- Job: the fixed foot of a floor-mounted painting robot. It carries the turning arm and houses its cable loop and connectors.
- Datum: floor level, on the vertical turning axis.
- Floor: four M16 anchors on a 344 mm square; plinth 550 × 450 mm.
- Main reducer: 176 mm pilot with its face at 150 high, held from below by nine M12 screws on a 144 circle.
- Cable tube: 60 mm in diameter, through the centre; its 86 mm flange is seated at 146.
- Turret: its flat underside turns at 222. A face seal of 304 × 314 × 7 must wipe it.
- Mastering: with the turret at zero, a two-pin gauge drops into a 5 mm reamed hole in the base's rim and one in the turret at 232 high, both 55° from the front, anticlockwise from above.
- Overrun: a 22 mm buffer on the turret circles at radius 137, from 172 to 190 high. Stop it just past 170° each way, at 32 kN.
- Load: 4 kN·m tilting at worst, when the arm's shoulder joint hits its stop.
- Inside: air at up to 20 mbar, and hand access to the wiring.
- Solvent booth; 300 a year.

The base needs stiffness, a closed room and many machined faces, and its weight does no harm. Grey iron, sand cast, gives all that at 300 a year, where a weldment would need long sealed seams.

- Walls are 10 mm, with 4 mm of draft over 190.
- A 20 mm deck, from 134 to 154 high, carries the reducer in a sunken well. The cable loop lies below it.
- The feet are 20 mm thick under the anchor heads. Tilting toward a side pulls two anchors with 4,000 / (2 × 0.344) ≈ 6 kN each; toward a corner, one anchor takes up to 4,000 / (0.344 × √2) ≈ 8 kN.
- One tooth in the well stops the buffer from both sides. It is about 21 mm thick on a wider buttress that ends under the buffer's path, so the lever is only 12.5 mm: about 110 MPa at its root.
- Windows at both sides, rear and front, and a 320 mm opening below, give access. The side, rear and floor seats have milled gasket rebates.
- An 8 mm drain falls outward from the well.

The part in build123d (millimetres):

```python
"""Base."""

import math
from functools import cache
from typing import NamedTuple
from build123d import *

FLOOR = Location()
TO_DOWN = Rot(180, 0, 0)
UP = (0, 0, 1)
DOWN = (0, 0, -1)
FRONT = (1, 0, 0)
PITCH = {3: 0.5, 4: 0.7, 5: 0.8, 6: 1, 8: 1.25, 10: 1.5, 12: 1.75}
TAP_DRILL = {3: 2.5, 4: 3.3, 5: 4.2, 6: 5, 8: 6.8, 10: 8.5, 12: 10.2}
CLEARANCE = {3: 3.4, 4: 4.5, 5: 5.5, 6: 6.6, 8: 9, 10: 11, 12: 13.5}
SINK_D = {3: 6, 4: 7.5, 5: 9.5, 6: 11, 8: 14, 10: 18, 12: 20}
DRILL_POINT, JIG_POINT, PLUG_PITCH, GLAND_PITCH = 140, 118, 1, 1.5
RING_LEAD = (0.75, 1.3)  # width and depth of the 30 degree lead-in that an O-ring enters over
ZERO_HOLE = (5, 5)
GASKET_W = 5
REBATE = 2.7
REBATE_W = GASKET_W + 0.3
SPOT = 2  # depth of a spot face on a casting
CUT = Mode.SUBTRACT


def polar(r, angle, centre=(0, 0)):
    return centre[0] + r * math.cos(math.radians(angle)), centre[1] + r * math.sin(math.radians(angle))


def circle_of(pcd, count, start=0, centre=(0, 0)):
    return [polar(pcd / 2, start + 360 * k / count, centre) for k in range(count)]


def corners_of(a, b, centre=(0, 0), r=0):
    """The corners of a rectangle that reaches a and b to each side, with a radius if one is given."""
    return [(centre[0] + i * a, centre[1] + j * b, r)[:3 if r else 2] for i, j in ((-1, -1), (1, -1), (1, 1), (-1, 1))]


def spot(axis, h, u, v):
    return Vector({"x": (h, u, v), "y": (u, h, v), "z": (u, v, h)}[axis])


def on(axis, h, spots):
    return [spot(axis, h, *s[:2]) for s in spots]


def rounded(corners, inset=0):
    """An outline of corners (u, v) or (u, v, radius), moved inward by inset: (start, middle, end) of each corner's arc."""
    points = [Vector(*c[:2]) for c in corners]
    sense = math.copysign(1, sum(a.cross(b).Z for a, b in zip(points, points[1:] + points[:1])))
    arcs = []
    for k, corner in enumerate(corners):
        a, b = (points[k] - points[k - 1]).normalized(), (points[(k + 1) % len(points)] - points[k]).normalized()
        m, n = Vector(-a.Y, a.X) * sense, Vector(-b.Y, b.X) * sense
        tip, turn = points[k] + (m + n) * (inset / (1 + m.dot(n))), math.atan2(a.cross(b).Z, a.dot(b))
        r = max(corner[2] - inset * math.copysign(1, turn * sense), 1) if len(corner) > 2 else 0
        leg = r * abs(math.tan(turn / 2))
        arcs.append((tip - a * leg, tip + (b - a).normalized() * r * (1 / math.cos(turn / 2) - 1) if r else None, tip + b * leg))
    return arcs


def outline(axis, h, corners, inset=0):
    arcs, edges = [[p and spot(axis, h, p.X, p.Y) for p in arc] for arc in rounded(corners, inset)], []
    for arc, after in zip(arcs, arcs[1:] + arcs[:1]):
        if arc[1]:
            edges.append(Edge.make_three_point_arc(*arc))
        if (after[0] - arc[2]).length > 1e-6:
            edges.append(Edge.make_line(arc[2], after[0]))
    return Face(Wire(edges))


def sections(axis, corners, levels, wall=0):
    """One outline at each (height, inset): lofted, they give a prism its draft and chamfers."""
    return [outline(axis, h, corners, inset + wall) for h, inset in levels]


def chamfered(profile):
    """A turned profile of (diameter, height) or (diameter, height, chamfer), as plain (radius, height) points."""
    points, out = [Vector(p[0] / 2, p[1]) for p in profile], []
    for k, p in enumerate(profile):
        ends = [points[k] + (points[j % len(points)] - points[k]).normalized() * p[2] for j in (k - 1, k + 1)] if len(p) > 2 else [points[k]]
        out += [(e.X, e.Y) for e in ends]
    return out


def half(profile, place=FLOOR):
    """A turned profile as a face to revolve, with its axis: the z of place."""
    face = Face(Wire.make_polygon([(r, 0, h) for r, h in chamfered(profile)]))
    return dict(profiles=face.moved(place), axis=Axis.Z.located(place))


def rod(d, start, end, bore=0):
    return [(bore, start), (d, start), (d, end), (bore, end)]


def xyz(vector):
    return [round(v, 3) for v in vector]


class Holes(NamedTuple):
    """Like holes, from points on a face whose normal is out. kind: through, drilled (blind), tapped (blind), tapped through, reamed (blind), reamed to the end or reamed through."""

    points: list
    out: Vector
    d: float
    depth: float
    kind: str = "through"
    sink: tuple = ()  # counterbore or spot face: diameter, and how far above the points it starts
    fine: float = 0  # pitch, if it isn't the coarse one

    @property
    def pitch(self):
        return self.fine or PITCH[self.d]

    @property
    def drilled(self):
        """Depth of the drill's full diameter."""
        return self.depth + (2.5 * PITCH[self.d] if self.kind == "tapped" else {"reamed": 1, "reamed to the end": 0.1}.get(self.kind, 0))

    def profile(self):
        bore = TAP_DRILL[self.d] if self.kind == "tapped" else self.d - 0.2 if self.drilled > self.depth else self.d
        top = [(0, self.sink[1]), (self.sink[0], self.sink[1]), (self.sink[0], 0)] if self.sink else [(0, 0)]
        point = bore / 2 / math.tan(math.radians((JIG_POINT if self.kind == "reamed to the end" else DRILL_POINT) / 2))
        foot = [(bore, -self.depth), (bore, -self.drilled), (0, -self.drilled - point)] if bore != self.d else [(0, -self.depth - point * (self.kind == "drilled"))]
        return top + [(self.d, 0), (self.d, -self.depth)] + foot

    def places(self):
        return [Plane(p, z_dir=self.out).location for p in self.points]

    def threads(self):
        return [{"male": False, "d": self.d, "pitch": self.pitch, "from": xyz(p), "to": xyz(p - self.out * self.depth)} for p in self.points]


class Bolts(NamedTuple):
    """Screws of one joint: where their heads bear in a frame, which way the heads look, and the thickness that they clamp."""

    frame: Location
    points: list
    out: tuple
    d: int
    length: float
    grip: float
    head: str = "ISO4762"

    def seen_from(self, place, down=0):
        move = place.inverse() * self.frame
        return [(move * Pos(p - Vector(self.out) * down)).position for p in self.points], (move * Pos(self.out)).position - move.position

    def clear(self, place, sink=0):
        return Holes(*self.seen_from(place), CLEARANCE[self.d], self.grip, "through", (SINK_D[self.d], sink) if sink else ())

    def tapped(self, place, through=0, sink=()):
        depth = through or math.ceil(self.length - self.grip + 1.5 * PITCH[self.d])
        return Holes(*self.seen_from(place, self.grip), self.d, depth, "tapped through" if through else "tapped", sink, {"plug": PLUG_PITCH, "gland": GLAND_PITCH}.get(self.head, 0))

    @property
    def size(self):
        return self.head, self.d, self.length

    def places(self):
        return [self.frame * Plane(p, z_dir=self.out).location for p in self.points]


class Bore(NamedTuple):
    """A stepped bore along -z of place: it starts at mouth; each step is (diameter, height of its floor)."""

    place: Location
    mouth: float
    steps: list
    lead: float = 0.5  # chamfer at the mouth
    sealed: float = 0  # diameter of the step that an O-ring enters

    def profile(self):
        points, top = [(0, self.mouth)], self.mouth
        for d, floor in self.steps:
            wide, deep = RING_LEAD if d == self.sealed else (self.lead, self.lead) if top == self.mouth else (0, 0)
            points += [(d + 2 * wide, top)] * bool(wide) + [(d, top - deep), (d, floor)]
            top = floor
        return points + [(0, top)]


def zero_hole(place, r, angle, h, size=ZERO_HOLE):
    """A mastering hole in a rim of radius r about the z of place."""
    mouth = Plane(place * Rot(0, 0, angle) * Pos(r, 0, h))
    return Holes([mouth.origin], mouth.x_dir, *size, "reamed to the end")


def cutters(*features):
    """The solids that holes and bores take away."""
    solids = []
    for feature in features:
        face = half(feature.profile())["profiles"]
        solid = Solid.revolve(face, 360, Axis.Z)
        solids += [solid.moved(place) for place in ([feature.place] if isinstance(feature, Bore) else feature.places())]
    return solids


def rebate(place, window):
    """A gasket's room round a window in the face z = 0 of place."""
    return dict(to_extrude=outline("z", -REBATE, window, -REBATE_W).moved(place), amount=REBATE + 1, dir=Plane(place).z_dir)


BASE_R, BASE_W, BASE_WALL = 212, 200, 10
BASE_FACET = ((-240, 112), (-15, BASE_W))  # from the rear face to the side flat
BASE_PLAN = [(BASE_FACET[0][0], -BASE_FACET[0][1], 12), (BASE_FACET[1][0], -BASE_W, 40), (BASE_R + 20, -BASE_W), (BASE_R + 20, BASE_W), (*BASE_FACET[1], 40), (*BASE_FACET[0], 12)]
BASE_UNDER, BASE_BREAK, BASE_H, BASE_DRAFT = 8, 198, 220, 4
BASE_LEVELS = [(BASE_UNDER, 0), (BASE_BREAK, BASE_DRAFT), (BASE_H, 22)]
BASE_ROOM_LEVELS = [(22, BASE_WALL), (190, BASE_WALL + BASE_DRAFT)]
BASE_LEAN = math.degrees(math.atan(BASE_DRAFT / (BASE_BREAK - BASE_UNDER)))
FOOT_X, FOOT_IN, FOOT_H, FOOT_GAP, FOOT_CHAMFER, FOOT_BLEND = (-215, 200), 135, 22, 48, 14, 8
FOOT_PLAN = [(FOOT_X[0], FOOT_IN, FOOT_BLEND), (FOOT_X[0], BASE_W - FOOT_CHAMFER, FOOT_BLEND), (FOOT_X[0] + FOOT_CHAMFER, BASE_W, FOOT_BLEND),
             (FOOT_X[1] - FOOT_CHAMFER, BASE_W, FOOT_BLEND), (FOOT_X[1], BASE_W - FOOT_CHAMFER, FOOT_BLEND), (FOOT_X[1], FOOT_IN, FOOT_BLEND)]
FOOT_LEVELS = [(0, 0.3), (BASE_UNDER, 0), (FOOT_H, (FOOT_H - BASE_UNDER) * BASE_DRAFT / (BASE_BREAK - BASE_UNDER))]
ANCHOR_SQUARE = 344  # four M16 anchors
J1_ZERO_ANGLE = 55
WELL_D, DECK_Z, DECK_UNDER = 300, 154, 134  # the J1 reducer stands on a sunken deck
J1_SEAT = 150
J1_CARRIER_D = 176
CABLE_TUBE_D = 60
CABLE_TUBE_FLANGE = 86
CABLE_TUBE_Z = 146
STOP_LUG_R = (106, 156)
STOP_LUG = [(20, 189), (60, 168)]  # width and top of the tooth that stops the turret's buffer, and of the buttress under the buffer's way
WELL_SEAL = (304, 314, 7)  # a face seal in the well's mouth wipes the turret's underside
WELL_SEAL_BORE = Bore(FLOOR, BASE_H, [(WELL_SEAL[1], BASE_H - 5)])
DRAIN_FALL, DRAIN_RIB = 8, corners_of(12, 25, (0, 175))  # what passes the seal runs out through the far wall
DRAIN = Holes([Vector(0, BASE_W - 1, DECK_Z - 4)], Vector(0, *polar(1, -DRAIN_FALL)), 8, 62)
FRONT_R, FRONT_T, FRONT_ANGLE, FRONT_Z = 202, 2, 35, (22, 182)  # seat, thickness, half angle and ends of the curved plate
SIDE_PLATE, SIDE_PLATE_T, SIDE_WINDOW, PLATE_Z = (108, 83), 4, corners_of(88, 62, r=14), 108  # half sizes
REAR_PLATE, REAR_PLATE_T, REAR_WINDOW, REAR_PLATE_Z = (96, 76), 5, corners_of(78, 58, r=14), 96
SEAT_PLAY = 1.5
SEAT_R = 11
FLOOR_PLATE_D, FLOOR_PLATE_T, FLOOR_PLATE_Z, FLOOR_OPENING_D = 370, 2, 14, 320  # shuts the base from below
FLOOR_PLATE_PLACE = Pos(0, 0, FLOOR_PLATE_Z) * TO_DOWN
FLOOR_BOLTS = Bolts(FLOOR_PLATE_PLACE, on("z", FLOOR_PLATE_T, circle_of(352, 12, 15)), UP, 5, 10, FLOOR_PLATE_T, "ISO7380")
FLOOR_BORE = Bore(TO_DOWN, 0, [(FLOOR_PLATE_D + 2, -FLOOR_PLATE_Z), (FLOOR_OPENING_D + 2 * GASKET_W + 1, -FLOOR_PLATE_Z - REBATE)], 0)


def base_face(a, b, z):
    """A plate's seat in the middle of the leaning wall from a to b: z points out and y up."""
    way = Vector(b[0] - a[0], b[1] - a[1]).normalized()
    foot = Plane(((a[0] + b[0]) / 2, (a[1] + b[1]) / 2, BASE_UNDER), x_dir=way, z_dir=(way.Y, -way.X, 0)).location
    return foot * Rot(-BASE_LEAN, 0, 0) * Pos(0, z - BASE_UNDER, -SPOT)


SIDE_PLACES = [base_face(BASE_PLAN[0], BASE_PLAN[1], PLATE_Z), base_face(BASE_PLAN[4], BASE_PLAN[5], PLATE_Z)]
REAR_PLACE = base_face(BASE_PLAN[5], BASE_PLAN[0], REAR_PLATE_Z)
BASE_SEATS = [(place, corners_of(a + SEAT_PLAY, b + SEAT_PLAY, r=SEAT_R), window)
              for place, (a, b), window in (*((p, SIDE_PLATE, SIDE_WINDOW) for p in SIDE_PLACES), (REAR_PLACE, REAR_PLATE, REAR_WINDOW))]
SIDE_BOLTS = [Bolts(place, on("z", SIDE_PLATE_T, corners_of(SIDE_PLATE[0] - 8, SIDE_PLATE[1] - 8)), UP, 5, 12, SIDE_PLATE_T, "ISO7380") for place in SIDE_PLACES]
REAR_BOLTS = Bolts(REAR_PLACE, on("z", REAR_PLATE_T, corners_of(REAR_PLATE[0] - 9, REAR_PLATE[1] - 9)), UP, 5, 12, REAR_PLATE_T, "ISO7380")
FRONT_SCREW_ANGLE, FRONT_SCREW_Z = 31.5, (FRONT_Z[0] + 10, FRONT_Z[1] - 10)
FRONT_BOLTS = [Bolts(Rot(0, 0, side * FRONT_SCREW_ANGLE), [Vector(FRONT_R + FRONT_T, 0, z) for z in FRONT_SCREW_Z], FRONT, 5, 10, FRONT_T, "ISO7380") for side in (-1, 1)]
J1_CARRIER_BOLTS = Bolts(FLOOR, on("z", DECK_UNDER + SPOT, circle_of(144, 9)), DOWN, 12, 35, J1_SEAT - DECK_UNDER - SPOT)
CABLE_TUBE_BOLTS = Bolts(FLOOR, on("z", J1_SEAT + 1, circle_of(74, 4, 45)), UP, 4, 10, J1_SEAT + 1 - CABLE_TUBE_Z)
BASE_CLIP = Pos(-75, 62, 108) * TO_DOWN * Rot(0, 0, 180)
BASE_CLIP_D = 32
CLIP_T = 2
CLIP_REACH = 9
BASE_CLIP_BOLT = Bolts(BASE_CLIP, [Vector(BASE_CLIP_D / 2 + CLIP_REACH, 0, CLIP_T)], UP, 5, 10, CLIP_T)
EARTH, LUG_T = Pos(-92, -22, DECK_UNDER - 4) * TO_DOWN, 0.8  # the earth screw's bare boss
EARTH_BOLT = Bolts(EARTH, [Vector(0, 0, LUG_T)], UP, 5, 10, LUG_T)
BOARD_HOLES = corners_of(34, 22)
STANDOFF_L = 10
BOARD_PLACE = Rot(0, 0, 150) * Pos(0, 116, DECK_UNDER + SPOT - STANDOFF_L) * TO_DOWN
STANDOFFS = Bolts(BOARD_PLACE, on("z", -STANDOFF_L, BOARD_HOLES), UP, 3, 6, 0, "standoff")
J1_SEAT_BORE = Bore(FLOOR, DECK_Z, [(J1_CARRIER_D, J1_SEAT), (CABLE_TUBE_FLANGE + 0.1, CABLE_TUBE_Z), (CABLE_TUBE_D, DECK_UNDER)], sealed=CABLE_TUBE_D)
ANCHOR_HOLES = Holes(on("z", FOOT_H - SPOT, corners_of(ANCHOR_SQUARE / 2, ANCHOR_SQUARE / 2)), Vector(UP), 18, FOOT_H - SPOT, "through", (32, SPOT))
BASE_HOLES = [ANCHOR_HOLES, J1_CARRIER_BOLTS.clear(FLOOR, SPOT), CABLE_TUBE_BOLTS.tapped(FLOOR), BASE_CLIP_BOLT.tapped(FLOOR), STANDOFFS.tapped(FLOOR, sink=(8, SPOT)),
              EARTH_BOLT.tapped(FLOOR, sink=(18, SPOT)), FLOOR_BOLTS.tapped(FLOOR, FOOT_H - FLOOR_PLATE_Z)]
BASE_WALL_HOLES = [bolts.tapped(FLOOR, BASE_WALL + 4) for bolts in (*SIDE_BOLTS, REAR_BOLTS, *FRONT_BOLTS)] + [DRAIN, zero_hole(FLOOR, BASE_R - BASE_DRAFT + 0.5, J1_ZERO_ANGLE, BASE_BREAK - 6)]


def base_shell(levels, wall=0):
    """Flats and facets behind, round in front."""
    with BuildPart() as shell:
        loft(sections("z", BASE_PLAN, levels, wall), ruled=True)
        edge = [(2 * (BASE_R - inset - wall), z) for z, inset in levels]
        revolve(**half(edge + [(4 * BASE_R, levels[-1][0]), (4 * BASE_R, levels[0][0])], Rot(0, 0, -90)), revolution_arc=180, mode=CUT)
    return shell.part


@cache
def base_skin():
    with BuildPart() as skin:
        add(base_shell(BASE_LEVELS))
        for side in (-1, 1):
            loft(sections("z", [(x, side * y, r) for x, y, r in FOOT_PLAN], FOOT_LEVELS), ruled=True)
        loft(sections("z", corners_of(FOOT_GAP, BASE_R), [(0, 0), (BASE_UNDER, 0.5)]), ruled=True, mode=CUT)
        revolve(**half([(0, DECK_Z), (WELL_D - 8, DECK_Z), (WELL_D, DECK_Z + 4), (WELL_D + 4, BASE_H), (0, BASE_H)]), mode=CUT)
        for width, top in STOP_LUG:
            plan = [(-r, side * (width / 2 + 1)) for r, side in zip((*STOP_LUG_R, *STOP_LUG_R[::-1]), (1, 1, -1, -1))]
            loft(sections("z", plan, [(DECK_Z - 2, 0), (top, 1.2)]), ruled=True)
    return skin.part


@cache
def base_room():
    """With an opening below, a window behind each plate and the curved plate's recess."""
    with BuildPart() as room:
        add(base_shell(BASE_ROOM_LEVELS))
        revolve(**half([(0, DECK_UNDER), (WELL_D + 10, DECK_UNDER), (WELL_D + 22, DECK_UNDER + 6), (WELL_D + 24, BASE_H), (0, BASE_H)]), mode=CUT)
        revolve(**half([(0, 0), (24, 0), (28, -30), (0, -30)], BASE_CLIP * Pos(BASE_CLIP_BOLT.points[0].X - 3, 0)), mode=CUT)
        revolve(**half([(0, SPOT), (15, SPOT), (16, -10), (0, -10)], EARTH), mode=CUT)
        extrude(outline("z", DECK_UNDER + 6, DRAIN_RIB), BASE_H - DECK_UNDER, dir=UP, mode=CUT)
        revolve(**half(rod(FLOOR_OPENING_D, -1, FOOT_H + 1)))
        for place, _, window in BASE_SEATS:
            extrude(outline("z", SPOT + 1, window).moved(place), BASE_WALL + 4, dir=-Plane(place).z_dir)
        revolve(**half(rod(2 * BASE_R + 2, *FRONT_Z, 2 * FRONT_R), Rot(0, 0, -FRONT_ANGLE)), revolution_arc=2 * FRONT_ANGLE)
        revolve(**half(rod(2 * FRONT_R + 4, FRONT_Z[0] + 20, FRONT_Z[1] - 20, 2 * FRONT_R - 30), Rot(0, 0, 8 - FRONT_ANGLE)), revolution_arc=2 * FRONT_ANGLE - 16)
        for side in (-1, 1):  # the wall is thickened behind the recess
            revolve(**half(rod(2 * FRONT_R, FRONT_Z[0] - 8, FRONT_Z[1] + 10, 2 * FRONT_R - 20), Rot(0, 0, side * (FRONT_ANGLE - 2) - 6)), revolution_arc=12, mode=CUT)
        for z in (FRONT_Z[0] - 8, FRONT_Z[1] - 20):
            revolve(**half(rod(2 * FRONT_R, z, z + 28, 2 * FRONT_R - 20), Rot(0, 0, -FRONT_ANGLE)), revolution_arc=2 * FRONT_ANGLE, mode=CUT)
    return room.part


with BuildPart() as base:
    add(base_skin())
    add(base_room(), mode=CUT)
    for place, seat, window in BASE_SEATS:
        extrude(outline("z", 0, seat).moved(place), SPOT + 1, dir=Plane(place).z_dir, mode=CUT)
        extrude(**rebate(place, window), mode=CUT)
    add(cutters(J1_SEAT_BORE, FLOOR_BORE, WELL_SEAL_BORE), mode=CUT)
    add(cutters(*BASE_HOLES, *BASE_WALL_HOLES), mode=CUT)

result = base.part
```
